The tilt cylinder of a felling head pushes from this pin with 39 kN and rocks a few degrees on it. Measured across the upright, the outer faces of its two 8 mm legs are 290 mm apart. Inside them stand two 6 mm cheeks with 214 mm between their inner faces, and between these lies the cylinder's lined base tube, 212 mm long. All bores are 25 mm. A loose washer, 72 mm across and 5 mm thick, lies on the outer face of one leg, where the pin enters. The tube's lining runs dry. The pin must come out from that side for service. One per head makes 150 a year.

The load passes from the tube to the cheeks across a gap of only 1 mm, so the pin is mostly sheared: 19,600 / 489 = 40 MPa a side. The thin cheeks are worked harder, at 19,600 / (25 x 6) = 131 MPa. So 25 mm is enough, and 42CrMo4 is there for a hard surface in the dry lining.

It is turned with a head of 34 x 4 mm that rests on the washer. Washer and legs take 295 mm. A groove for a standard 25 mm circlip begins 3 mm beyond that, 298 mm under the head, which leaves the pin free to turn and the ring unloaded. The pin is 303 mm long under the head, with 3.7 mm of metal behind the groove. A float of 0.3 mm would be too little for a welded upright: legs that stand 2 mm too wide and a washer 0.6 mm too thick take 297.6 mm, and the groove would then begin 2.3 mm inside the leg, where the ring cannot enter it. At 298 mm it still lies 0.4 mm clear of the leg. At exact sizes the pin can slide about 3 mm endways, and still fills the bores of both legs and both cheeks. No grease way is drilled, since the lining needs none. Taking off one ring frees the pin.

CAD program (CadQuery, mm):

```python
"""Tilt base pin."""

import cadquery as cq

PIN_PLAY = 0.05  # f7 pins in H7 bores and bushes
MID_PIN = 25
RING_GROOVE, RING_SLOT, RING_END = 23.9, 1.3, 5  # DIN 471
RING_FLOAT = 3  # takes up legs 2 mm too wide and a washer 0.6 mm too thick
HEAD_H, HEAD_OVER, PIN_CHAMFER = 4, 9, 1
WASHER_T = 5
LEG_OUT = 145

grip = 2 * LEG_OUT + WASHER_T

# z = 0 is under its head.
pin = (
    cq.Workplane("XY")
    .circle((MID_PIN - PIN_PLAY) / 2)
    .extrude(-(grip + RING_FLOAT + RING_END))
    .union(cq.Workplane("XY").circle((MID_PIN + HEAD_OVER) / 2).extrude(HEAD_H))
    .faces("<Z or >Z")
    .edges()
    .chamfer(PIN_CHAMFER)
)

groove = (
    cq.Workplane("XY")
    .workplane(offset=-grip - RING_FLOAT)
    .circle(MID_PIN)
    .circle(RING_GROOVE / 2)
    .extrude(-RING_SLOT)
)

result = pin.cut(groove)
```
